The wet floor of an incubator chamber has a 470 mm square opening, through which the shaking drive is lifted out. Four of these parts frame it, one to a side, and hold the studs for its cover.

The floor is 1.2 mm stainless sheet that falls 1° to a drain at the rear. The drain hole's edge is 29.5 mm from the opening's rear edge, and water must be able to reach it.

The cover is 510 mm square and 2 mm thick, about 4 kg. It sits on a seal 20 mm wide, squeezed to 1.6 mm. Sixteen M4 studs hold it down, spaced 122.5 mm apart round a 490 mm square, with one at each corner. They must not pierce the floor.

A baffle crosses the opening and leaves 9 mm above the floor for frame, seal and cover together.

Expect spilt culture, water and 70% ethanol. 1,200 pieces a year.

M4 studs could be welded straight onto the 1.2 mm floor by capacitor discharge without piercing it, but the seal would then lie in the running water, so a raised frame holds them. I use 20 × 3 mm flat bar in stainless 304, sawn to length, drilled and welded to the floor. The studs are pressed in from below first, and the floor then closes their holes. The weld must run unbroken round the outside of the frame, and the four butt joints must be welded shut and ground flush under the seal, or water creeps below the seal into the opening.

The bar is 490 mm long, not 470 or 510. Each one covers one corner and butts against the next, so four identical pieces close the square. The four 4 mm holes start 10 mm from one end and follow at 122.5 mm, which carries the spacing on round the corners.

The 20 mm width matches the seal and leaves 9.5 mm of floor in front of the drain. The 3 mm thickness lifts the seal clear of water running past. With seal and cover it makes 6.6 mm, inside the baffle's 9.

The part in CadQuery (millimetres):

```python
"""Hatch bar."""

import cadquery as cq


HATCH = 470
HATCH_BAR = (20, 3)
HATCH_SPAN = HATCH + HATCH_BAR[0]
BAR_STUDS = [
    (-HATCH_SPAN / 2 + HATCH_BAR[0] / 2 + k * HATCH_SPAN / 4, 0) for k in range(4)
]


result = (
    cq.Workplane("XY")
    .box(HATCH_SPAN, *HATCH_BAR)
    .faces(">Z")
    .workplane(origin=(0, 0, 0))
    .pushPoints(BAR_STUDS)
    .hole(4)
)
```
